- Connects a sliding steel case to the earthed sheet of its bay through four openings in the case floor.
- Datum: the midpoint between two collars on the floor's inner face; x in the direction of sliding, y across.
- Collars: 3.76 outside, 1.0 high before rolling over, at y ± 7.75.
- Openings: 11.2 along x by 5.4, centred at x = 12.2, y ± 4.75 and ± 13.1. Floor 0.76 thick.
- The bay's sheet lies 0.3 to 1.0 outside the floor's outer face.
- An insulating film lies 3.3 inside the floor's inner face.
- The case slides in and out along x, so contacts must not catch either way.
- Dry indoor air, up to 60 °C. 100,000 a year.

Four contacts at fixed places can share one comb, so there is one piece to stake. It is hard-rolled 301 spring stainless, 0.15 mm, stamped in a progressive die.

A flat back, 9 mm wide, sits on the two collars. Each 4.6 mm finger rises through its opening as an arch, sloping about 23° both ways so it rides over edges in either direction. The crest stands 1.5 mm outside the floor. A tail laps 1.4 mm under the far edge of the opening, so the finger cannot spring out.

At the smallest gap the crest moves 1.2 mm, 7.7 mm from the back. As a cantilever, stress is 3 × 190,000 × 0.15 × 1.2 / (2 × 7.7²) ≈ 865 MPa, against a yield strength of about 965 MPa for full-hard 301 (it breaks at about 1,300 MPa). The finger springs back, with about 12% in hand, so the strip must be full hard. The tail then dives about 2.8 mm and clears the film.

CAD program (CadQuery, mm):

```python
"""Grounding spring.

The origin is a corner of the case: the brief's datum lies at (167.3, 36.75, 39.44), and z points out through the floor.
"""

import math
import cadquery as cq

W = 73.5
T = 0.76  # thickness of the case floor
FAN = 40
PLATE_T = 0.1
H = FAN + 2 * PLATE_T  # height of the case: the floor's outer face lies at z = H, its inner face at UNDER
UNDER = H - T
MID = W / 2
RIVET_HOLE = 3.85
SPRING_T, FINGER_W, FINGER_RISE = 0.15, 4.6, 1.5
FINGERS, FINGER_X, FINGER_WINDOW = [MID + y for y in (-13.1, -4.75, 4.75, 13.1)], 179.5, (11.2, 5.4)
SPRING_RIVETS = [(167.3, MID + y) for y in (-7.75, 7.75)]
BEND_R = 1  # inside radius of the finger bends

z, reach, x = UNDER - SPRING_T / 2, FINGER_WINDOW[0] / 2 - 0.1, SPRING_RIVETS[0][0]
end = FINGER_X + reach + 1.5
slope = math.atan2(H + FINGER_RISE - z, reach)

# Bend centres, from the strip's middle line
middle_r = BEND_R + SPRING_T / 2
foot_x, foot_z = FINGER_X - reach - middle_r * math.tan(slope / 2), z + middle_r
crest_z = H + FINGER_RISE - middle_r / math.cos(slope)


def arch_side(foot_r, crest_r):
    """Start and end points of the three bends on one side of the strip, along x."""
    s, c = math.sin(slope), math.cos(slope)
    rise = [
        (foot_x, foot_z - foot_r),
        (foot_x + foot_r * s, foot_z - foot_r * c),
        (FINGER_X - crest_r * s, crest_z + crest_r * c),
    ]
    return rise + [(2 * FINGER_X - px, pz) for px, pz in reversed(rise)]


def finger(y):
    """Arched finger, centred on y."""
    top = arch_side(BEND_R, BEND_R + SPRING_T)
    bottom = arch_side(BEND_R + SPRING_T, BEND_R)[::-1]
    profile = cq.Workplane("XZ", origin=(0, y, 0)).moveTo(x, UNDER)
    for a, b in zip(top[::2], top[1::2]):
        profile = profile.lineTo(*a).tangentArcPoint(b, relative=False)
    profile = profile.lineTo(end, UNDER).lineTo(end, UNDER - SPRING_T)
    for a, b in zip(bottom[::2], bottom[1::2]):
        profile = profile.lineTo(*a).tangentArcPoint(b, relative=False)
    return profile.lineTo(x, UNDER - SPRING_T).close().extrude(FINGER_W / 2, both=True)


spring = cq.Workplane("XY", origin=(x, MID, UNDER - SPRING_T)).box(
    9, FINGERS[-1] - FINGERS[0] + FINGER_W, SPRING_T, centered=(True, True, False)
)
for y in FINGERS:
    spring = spring.union(finger(y))

rivet_holes = (
    cq.Workplane("XY", origin=(0, 0, UNDER - SPRING_T))
    .pushPoints(SPRING_RIVETS)
    .circle(RIVET_HOLE / 2)
    .extrude(SPRING_T)
)
result = spring.cut(rivet_holes)
```
